This piece carries a furnace's door and frames its hot mouth; 300 a year. Datum is the mouth's axis and the piece's front face, 15 mm in front of the case. It hangs over lips on the case whose faces lie 150.3 from the axis and reach 11.8 forward; folded parts need 0.7 play there. Screws of 3.5 mm enter from both sides, 125 above and below the axis and 8.5 behind the front face. A ceramic nose 150 square with 30 mm corners comes through and must stay 3 mm clear. Two hinges, centred 50 above and below, take M4 screws at x = −110 (26 above and below each centre) and −113 (on it). A catch takes M4 screws at x = 118, heights 7 and −15, and an M4 earth stud sits at −110, 37. The door's only earth is through its hinges, whose leaves bear on the front face from x = −97 to −120, 70 high. The upper hinge may pull 220 N forward, the catch 45 N. A hand leaning on the shut latch's knob with 150 N also presses the catch down with 207 N, 70 mm in front of the face.

The loads arrive at a few screws in a flat face, so stiffness decides the sheet. I take 2 mm S355: against 1.2 mm it's (2/1.2)³ = 4.6 times as stiff under the hinge. At the catch, 207 N × 70 mm = 14.5 N m goes half up and half down the 75 mm strip beside the mouth, and bends it to about 7250 / (75 × 2² / 6) = 145 MPa; S355 yields at 355.

It's a tray 306 mm square with a 14 mm rim, laser-cut, bent, welded at the corners and powder-coated. The two hinge seats are masked and stay bare, since the door is earthed through them, and so does the back of the sheet round the earth stud, where the lug sits. Inside, the rim measures 302, which gives the 0.7 mm a side over the lips. The rim also ends 1 mm short of the case, so the two coats don't rub.

The opening is 156 square with 33 mm corners, an even 3 mm round the ceramic. Hinge holes are 5 mm, so the door can be set square before the screws are tightened; the catch's are 4.5 mm. The earth stud's head lies under the upper hinge and doesn't show. The 4 mm rim holes sit near the bends, where the sheet moves as it folds, so they're drilled in a jig afterwards.

The model, in FreeCAD:

```python
"""Front plate, on the brief's datum but seen from behind: x has the opposite sign
to the brief's, y is up and z runs to the rear."""

import math

import FreeCAD as App
import Part
from FreeCAD import Vector

HEAVY_SHEET = 2
PLAY = 0.2
PLATE, PLATE_PROUD, PLATE_RIM, PLATE_SCREW_Y, PLATE_SCREW_Z = 306, 15, 14, -6.5, 125
DOOR = 185
KNUCKLE = 9
HINGE_Z = 50
HINGE_HOLE = 5
HINGE_HOLES = [(13, -26), (16, 0), (13, 26)]  # from the pin, along it
HINGE_X = (DOOR + KNUCKLE) / 2
CATCH_X = -142
CATCH_DROP = 4
CATCH_HOLES = [(24, -11), (24, 11)]
CHAMBER = 100
CHAMBER_R = 5
MOUTH_WALL = 25
REFRACTORY_ROOM = 3
STUD = 4
LEAF_STUD = 13
BOTH = (-1, 1)

PLATE_SCREWS = [(u * PLATE_SCREW_Z, PLATE_PROUD + PLATE_SCREW_Y) for u in BOTH]
FIXED_LEAF_SCREWS = [(HINGE_X + u, s * HINGE_Z + z) for s in BOTH for u, z in HINGE_HOLES]
CATCH_SCREWS = [(CATCH_X + x, y - CATCH_DROP) for x, y in CATCH_HOLES]
EARTH_STUD = (HINGE_X + LEAF_STUD, HINGE_Z - LEAF_STUD)
CLEAR = {2.9: 3.4, 3: 3.4, 3.5: 4, 4: 4.5, 4.2: 4.8, 5: 5.5, 8: 8.4}


def holes(points, d):
    """Cutters for holes through the web."""
    return [Part.makeCylinder(d / 2, HEAVY_SHEET, Vector(x, y, 0)) for x, y in points]


def web(width, length, t):
    """The flat between the bends of a pan of this outside size."""
    x, y = width - 4 * t, length - 4 * t
    return Part.makeBox(x, y, t, Vector(-x / 2, -y / 2, 0))


def flange(reach, length, height, t, ear=0):
    """A square bend and its leg on the +x side, its outside at reach.
    Ears lengthen the leg to shut the corners."""
    x, z = reach - 2 * t, 2 * t
    y = -length / 2
    c = math.sqrt(0.5)
    outer_start, outer_end = Vector(x, y, 0), Vector(reach, y, z)
    inner_start, inner_end = Vector(reach - t, y, z), Vector(x, y, t)
    profile = Part.Wire([
        Part.Arc(outer_start, Vector(x + 2 * t * c, y, z - 2 * t * c), outer_end).toShape(),
        Part.LineSegment(outer_end, inner_start).toShape(),
        Part.Arc(inner_start, Vector(x + t * c, y, z - t * c), inner_end).toShape(),
        Part.LineSegment(inner_end, outer_start).toShape(),
    ])
    bend = Part.Face(profile).extrude(Vector(0, length, 0))
    leg = Part.makeBox(t, length + 2 * ear, height - 2 * t, Vector(reach - t, y - ear, z))
    return bend.fuse(leg)


def pan(width, length, height, t):  # the corner seams are welded and dressed, and drawn without the weld
    body = web(width, length, t)
    side = flange(width / 2, length - 4 * t, height, t, ear=t - PLAY)
    end = flange(length / 2, width - 4 * t, height, t, ear=2 * t)
    for piece, angles in ((side, (0, 180)), (end, (90, 270))):
        for angle in angles:
            body = body.fuse(piece.rotated(Vector(0, 0, 0), Vector(0, 0, 1), angle))
    return body.removeSplitter()


def round_chamber(wall, height):
    """A square with round corners that stands off the chamber by wall."""
    size = CHAMBER + 2 * wall
    block = Part.makeBox(size, size, height, Vector(-size / 2, -size / 2, 0))
    uprights = [e for e in block.Edges if abs(e.tangentAt(e.FirstParameter).z) > 0.5]
    return block.makeFillet(CHAMBER_R + wall, uprights)


cutters = [round_chamber(MOUTH_WALL + REFRACTORY_ROOM, HEAVY_SHEET)]
cutters += holes(FIXED_LEAF_SCREWS, HINGE_HOLE)
cutters += holes(CATCH_SCREWS, CLEAR[4])
cutters += [
    Part.makeCylinder(CLEAR[3.5] / 2, 2 * PLATE, Vector(-PLATE, y, z), Vector(1, 0, 0))
    for y, z in PLATE_SCREWS
]
cutters += holes([EARTH_STUD], STUD)

plate = pan(PLATE, PLATE, PLATE_RIM, HEAVY_SHEET)
for cutter in cutters:
    plate = plate.cut(cutter)

result = plate.removeSplitter()
Part.show(result)
```
